- Joins a glass-filled PBT housing to a nickel-plated copper base and keeps liquid gel from running out before it cures.
- Datum: centre of the base's top face. The facing land runs from x = 54.55 to 59 and y = 24.7 to 29 on each side. Round the screw pocket in each corner, its inner edge turns in to x = 47.3 and y = 17.3.
- In the corners it must pass inside the screw bushes (9.6 mm collars on 110 x 50 mm) and inside blind 2.2 mm holes, 3.5 mm deep in the housing's underside, on 94.5 x 57.5 mm.
- The two parts otherwise touch face to face; the housing may be recessed for the joint.
- Over 100 K the housing's ends move about 0.1 mm against the base.
- The bushes carry the clamping load.
- It is applied by machine, at 200,000 modules a year.

The two materials slide past each other by 0.1 mm, so a stiff glue would crack or peel. Silicone 0.5 mm thick shears by 0.1 / 0.5 = 20%, which it can repeat for years.

It is dispensed as one closed ring into a groove in the upturned housing. The groove sets the thickness, while the lands beside it still meet the base and set the height. The bead is 1.1 mm wide and starts 0.5 mm back from the land's inner edge, so that squeezed-out silicone has a strip to spread on before it reaches the circuit.

At the corners the ring turns inward. It passes inside the bushes, so the gel cannot leak out past them, and inside the blind holes, which would take up silicone and trap air in the ring.

The part in OpenSCAD (millimetres):

```openscad
// Adhesive bead.

$fn = 96;

WIDTH = 62;
ROW_X = 59.05;
ROW_Y = 29.2;
POCKET_X = 49.5;
POCKET_Y = 19.5;
POCKET_R = 5;
LEDGE_REACH = 4.5;
LOW_WALL = 2.2;
BEAD_IN = 0.5;
BEAD_W = 1.1;
BEAD_T = 0.5;

// Four places, mirrored about both axes.
module corners(x, y) {
    for (sx = [-1, 1], sy = [-1, 1])
        translate([sx * x, sy * y])
            children();
}

// A rectangle out to x, y that keeps a wall's distance from the screw pockets.
module plan(x, y, wall) {
    difference() {
        square([2 * x, 2 * y], center = true);
        corners(POCKET_X + WIDTH / 2, POCKET_Y + WIDTH / 2)
            offset(r = POCKET_R + wall)
                square(WIDTH - 2 * POCKET_R, center = true);
    }
}

// The plan with its sides set in by reach from ROW_X and ROW_Y, where the housing's pins stand.
module inside_pins(reach, wall) {
    plan(ROW_X - reach, ROW_Y - reach, wall);
}

// Seals the frame to the baseplate, inside the bushes
module bead() {
    linear_extrude(height = BEAD_T)
        difference() {
            inside_pins(LEDGE_REACH - BEAD_IN - BEAD_W, LOW_WALL - BEAD_IN - BEAD_W);
            inside_pins(LEDGE_REACH - BEAD_IN, LOW_WALL - BEAD_IN);
        }
}

bead();
```
